Two identical legs hold a stepper motor's plate off the end of a milling machine, one each side of the screw. Sizes are from the screw's axis and the end plate's outer face.

The motor plate is 78 mm wide, from 35 below the axis to 31 above, and its near face must stand 62 mm out. Between the legs a 25 mm coupling turns, and a hand key must reach it.

A bearing block sits on the end plate in the same place. It is 60 wide, from 25 below the axis to 7.5 above, with a narrower crown 35 wide. Its screw heads reach 30 mm out. The end plate is 10 mm thick and can be drilled.

The motor weighs 1.4 kg and turns with up to 3 N m; the bearing block takes all thrust. The motor must be lined up with the screw before the legs are tightened. A rubber foot lies 42 below the axis. Two legs a year.

The load is small: 3 N m across legs 63 mm apart is 48 N each. Space is the problem, because the bearing block is wider than the gap between the legs.

So each leg straddles the block. It is a 15 mm plate of 6061-T6, 66 x 62, with a notch 41.5 wide and 31 deep at the end-plate side. That clears the block's screw heads by 1 mm. Two feet remain, 9.5 and 15 wide. The notch's inner corners have 3.5 mm radii, so an ordinary end mill cuts them.

Each foot has a blind M4 thread, with its screw driven through the end plate from the machine's side. They can be left loose until the coupling has drawn the motor into line. Two more M4 threads take the motor plate.

The legs stand 48 mm apart, which leaves the coupling's clamp screw on the ball screw, 41 mm out, open from above. The one on the motor's shaft is 61 mm out and partly hidden by the motor plate, so it is tightened on the bench, before the motor is fitted and the coupling goes in through the plate's bore.

The model, in OpenSCAD:

```openscad
// X mount leg, lying flat: x points up from the height of the screw's axis, y out from the end plate's outer face, and z through the leg's thickness.

$fn = 96;
eps = 0.01;

// M4 threads
THREAD = 4;
PITCH = 0.7;
TAP_DRILL = 3.3;
SCREW_L = 20;

END_T = 10;
PLATE_T = 15;
MOUNT_L = 72;
MOUNT_LOW = 35;
MOUNT_HIGH = 31;
MOTOR_PLATE_T = 10;
MOUNT_SCREW = 18;
LEG_L = MOUNT_L - MOTOR_PLATE_T;
NOTCH_L = 31;
NOTCH_LOW = 25.5;
NOTCH_HIGH = 16;
NOTCH_R = 3.5;

// Blind and 1.5 pitches past the tip of a screw that first passes through the grip.
function tapped_depth(grip) = ceil(SCREW_L - grip + 1.5 * PITCH);

// A tapped hole that goes up along z from its mouth at the origin.
module tapped(depth) {
    translate([0, 0, -eps]) {
        cylinder(d = THREAD, h = depth + eps);
        cylinder(d = TAP_DRILL, h = depth + 2 * PITCH + eps);
    }
}

module notch() {
    hull() {
        translate([-NOTCH_LOW, -eps])
            square([NOTCH_LOW + NOTCH_HIGH, 1]);
        for (x = [-NOTCH_LOW + NOTCH_R, NOTCH_HIGH - NOTCH_R])
            translate([x, NOTCH_L - NOTCH_R])
                circle(NOTCH_R);
    }
}

// A leg on two feet that straddle the bearing block.
module x_leg_outline() {
    difference() {
        translate([-MOUNT_LOW, 0])
            square([MOUNT_LOW + MOUNT_HIGH, LEG_L]);
        notch();
    }
}

difference() {
    linear_extrude(PLATE_T)
        x_leg_outline();

    // end plate's screws, into the feet
    for (x = [-(MOUNT_LOW + NOTCH_LOW) / 2, (MOUNT_HIGH + NOTCH_HIGH) / 2])
        translate([x, 0, PLATE_T / 2])
            rotate([-90, 0, 0])
                tapped(tapped_depth(END_T));

    // motor plate's screws
    for (e = [-1, 1])
        translate([(MOUNT_HIGH - MOUNT_LOW) / 2 + e * MOUNT_SCREW, LEG_L, PLATE_T / 2])
            rotate([90, 0, 0])
                tapped(tapped_depth(MOTOR_PLATE_T));
}
```
